The drive belt and motor at the top of a robot's vertical axis sit in a sheet housing that is open upward. This part closes it, and comes off for access to the belt.

- The housing's rim is flat, 78 mm wide and 170 mm deep. Its bent corners have a 3 mm outside radius. The rear left corner, seen from the front, is not bent but square: two sheets meet there.
- Four posts with M3 threads end level with the rim: 32 mm to each side of the middle line, 8 and 160 mm from the rear.
- It should add as little height as possible.
- Nothing may catch a sleeve as the head moves.
- Load: a hand resting on it.
- 300 a year, indoors, in the housing's white.

Since the posts end level with the rim, the lid needs no rims of its own to sit or to be located. A flat blank does the job: 78 x 170 mm, laser cut from 1.5 mm 5052-H32. It adds 1.5 mm of height plus the low screw heads.

The edges are flush with the housing's walls, and three corners repeat the bends' 3 mm radius, so nothing stands out there to catch a sleeve. The rear left corner has a radius of only 0.5 mm. With the same 3 mm, the tip of the housing's square corner would stand out by 1.2 mm, where a sleeve can catch; with 0.5 mm it stands out by only 0.2 mm. Tumbling takes the burr off before powder coating.

The four 3.4 mm holes lie near the corners. A resting hand is carried by posts and rim together, so the sheet needs no stiffening bead.

The part in OpenSCAD (millimetres):

```openscad
// Hood lid, as it sits on the housing: x to the right from the middle line, y up, z forward.
//
// The rim is at y = 312 and its rear edge at z = -100; the holes open downwards.

$fn = 96;

CLEAR_3 = 3.4;  // clearance hole for M3
SHEET = 1.5;
BEND_R = 1.5;
SQUARE_R = 0.5;  // at the rear left, where two sheets of the housing meet square

HOOD_HALF = 39;
HOOD_FRONT = 70;
HOOD_REAR = -100;
HOOD_TOP = 312;
LID_POSTS = [for (x = [-32, 32], z = [60, -92]) [x, z]];

// A rounded rectangle between its edges.
module outline(u, v, radius) {
    offset(r = radius)
        translate([u[0] + radius, v[0] + radius])
            square([u[1] - u[0] - 2 * radius, v[1] - v[0] - 2 * radius]);
}

module lid() {
    translate([0, HOOD_TOP + SHEET, 0])
        rotate([90, 0, 0])
            linear_extrude(height = SHEET)
                difference() {
                    union() {
                        outline([-HOOD_HALF, HOOD_HALF], [HOOD_REAR, HOOD_FRONT], BEND_R + SHEET);
                        outline([-HOOD_HALF, 0], [HOOD_REAR, 0], SQUARE_R);  // fills out the rear left corner
                    }
                    for (p = LID_POSTS)
                        translate(p)
                            circle(d = CLEAR_3);
                }
}

lid();
```
